A vehicle's wheel is driven from inside by a small pinion, and this gear passes the torque to the hub. Measure from the hub's face, toward the gears.

1. Hub: flat to 200 mm diameter, with a centring pilot of 165.96 mm, 2 mm high.
2. Pinion: 14 teeth, module 2, 20°, shifted by +0.3, on an axis 65 mm from the wheel's. Its teeth lie from 4 to 26 mm.
3. A fixed wall stands at 27 mm. A rubber V-ring turns with the gear and seals against it; it needs a 172 mm seat and a shoulder 8.5 mm from the wall.
4. The wheel's rim surrounds everything at 201 mm.
5. Peak torque 290 N m, both ways, at up to 93 rpm.
6. Greased; the hub comes off its gear only for repair.

Yearly need: 600.

An internal gear at 65 mm centres has 14 + 65 = 79 teeth at module 2, shifted by the same 0.3 as the pinion. At its 79 mm pitch radius, 290 N m become 3.7 kN.

The teeth run straight through the ring, so they can be broached. Their roots are 164.2 mm across, and the 166 mm pilot bore lies outside them; the pilot can be ground without touching a tooth.

The ring is 25 mm long and ends 2 mm before the wall. It is 190 mm outside, 5.5 mm clear of the rim. At 18.5 mm it steps down to the V-ring's 172 mm seat, where 3.9 mm remain over the roots.

Six M6 threads on a 178 mm circle clamp it to the hub. With about 9 kN each and a friction of 0.12, they hold some 580 N m. One loose dowel hole only sets the angle.

42CrMo4 tube is turned, drilled and broached; its teeth are then induction hardened.

CAD program (CadQuery, mm):

```python
"""Ring gear, along the wheel's axis: the hub's face lies at z = 19, and z grows toward the gears."""

import math
import cadquery as cq

PITCH = {2.5: 0.45, 3: 0.5, 4: 0.7, 5: 0.8, 6: 1, 8: 1.25, 10: 1.5}  # ISO metric coarse
PRESSURE_ANGLE = 20
CLOCK_PLAY = 0.2  # where a pilot centres a piece, its one dowel only clocks it, in a hole so much over
LEAD_IN = 0.5


def polar(radius, angle):
    return (radius * math.cos(math.radians(angle)), radius * math.sin(math.radians(angle)))


def circle_of(diameter, count, first=0):
    return [polar(diameter / 2, first + k * 360 / count) for k in range(count)]


SECOND_MODULE = 2
INTERNAL_TEETH = 79
SECOND_SHIFT = 0.3
SECOND_BACKLASH = 0.1
HUB_GEAR_FACE = 19
HUB_PILOT = 166
HUB_PILOT_FACE = 21
WHEEL_PCD = 178
RING_GEAR_SCREWS = circle_of(WHEEL_PCD, 6)
WHEEL_DOWEL = polar(WHEEL_PCD / 2, 15)
WHEEL_DOWEL_D = 6
WHEEL_DOWEL_DEPTH = 11
RING_GEAR_THREAD = 11.5
RING_GEAR_OD, RING_GEAR_TIPS, RING_GEAR_STEP, RING_GEAR_TO, V_RING_SEAT = 190, 155.8, 37.5, 44, 172


def turned(points):
    """A closed half section of points (radius, z), turned about the z axis."""
    return cq.Workplane("XZ").polyline(points).close().revolve(360, (0, 0), (0, 1))


def drilled(d, depth, mouth):
    """The room of a hole that goes up from z = 0 and ends in the drill's point."""
    return turned([(0, 0), (d / 2 + mouth, 0), (d / 2, mouth), (d / 2, depth), (0, depth + 0.3 * d)])


def tapped(d, depth):
    """The room of a blind thread, drilled three pitches deeper."""
    core, deep = d - PITCH[d], depth + 3 * PITCH[d]
    return turned([(0, 0), (d / 2, 0), (d / 2, depth), (core / 2, depth), (core / 2, deep), (0, deep + 0.3 * core)])


def from_below(tool, points, z):
    return (
        cq.Workplane("XY", origin=(0, 0, z))
        .pushPoints(points)
        .eachpoint(lambda loc: tool.val().moved(loc), useLocalCoordinates=True)
    )


def flank(module, teeth, shift, thinning, low, high):
    """Points (radius, angle from the tooth's middle) of an involute flank."""
    alpha = math.radians(PRESSURE_ANGLE)
    pitch_r = module * teeth / 2
    base_r = pitch_r * math.cos(alpha)
    half = (module * (math.pi / 2 + 2 * shift * math.tan(alpha)) - thinning) / (2 * pitch_r) + math.tan(alpha) - alpha
    radii = [low + (high - low) * (k / 4) ** 1.5 for k in (0, 3, 4)]
    return [(r, math.degrees(half - math.tan(math.acos(base_r / r)) + math.acos(base_r / r))) for r in radii]


def internal_teeth():
    """The broach, with a gap of the ring on +x."""
    root = RING_GEAR_TIPS / 2 - 0.2
    tip = SECOND_MODULE * (INTERNAL_TEETH / 2 + 1.25 + SECOND_SHIFT)
    side = flank(SECOND_MODULE, INTERNAL_TEETH, SECOND_SHIFT, -SECOND_BACKLASH, root, tip)
    step = 360 / INTERNAL_TEETH
    outline = cq.Workplane("XY", origin=(0, 0, HUB_GEAR_FACE)).moveTo(*polar(root, -side[0][1]))
    for k in range(INTERNAL_TEETH):
        middle = k * step
        rising = [polar(r, middle - a) for r, a in side]
        falling = [polar(r, middle + a) for r, a in side]
        outline = (
            outline
            .threePointArc(rising[1], rising[2])
            .threePointArc(polar(tip, middle), falling[2])
            .threePointArc(falling[1], falling[0])
            .threePointArc(polar(root, middle + step / 2), polar(root, middle + step - side[0][1]))
        )
    return outline.close().extrude(RING_GEAR_TO - HUB_GEAR_FACE)


ring = (
    cq.Workplane("XZ")
    .moveTo(HUB_PILOT / 2, HUB_GEAR_FACE + 0.5)
    .line(0.5, -0.5)
    .lineTo(RING_GEAR_OD / 2 - 0.5, HUB_GEAR_FACE)
    .line(0.5, 0.5)
    .lineTo(RING_GEAR_OD / 2, RING_GEAR_STEP - 0.5)
    .line(-0.5, 0.5)
    .lineTo(V_RING_SEAT / 2, RING_GEAR_STEP)
    .lineTo(V_RING_SEAT / 2, RING_GEAR_TO - 1)
    .line(-1, 1)
    .lineTo(RING_GEAR_TIPS / 2 + 0.5, RING_GEAR_TO)
    .line(-0.5, -0.5)
    .lineTo(RING_GEAR_TIPS / 2, HUB_PILOT_FACE + 0.5)
    .lineTo(HUB_PILOT / 2, HUB_PILOT_FACE + 0.5)
    .close()
    .revolve(360, (0, 0), (0, 1))
)

screw_hole = tapped(6, RING_GEAR_THREAD)
dowel_hole = drilled(WHEEL_DOWEL_D + CLOCK_PLAY, WHEEL_DOWEL_DEPTH + 1, LEAD_IN)

result = (
    ring
    .cut(from_below(screw_hole, RING_GEAR_SCREWS, HUB_GEAR_FACE))
    .cut(from_below(dowel_hole, [WHEEL_DOWEL], HUB_GEAR_FACE))
    .cut(internal_teeth())
)
```
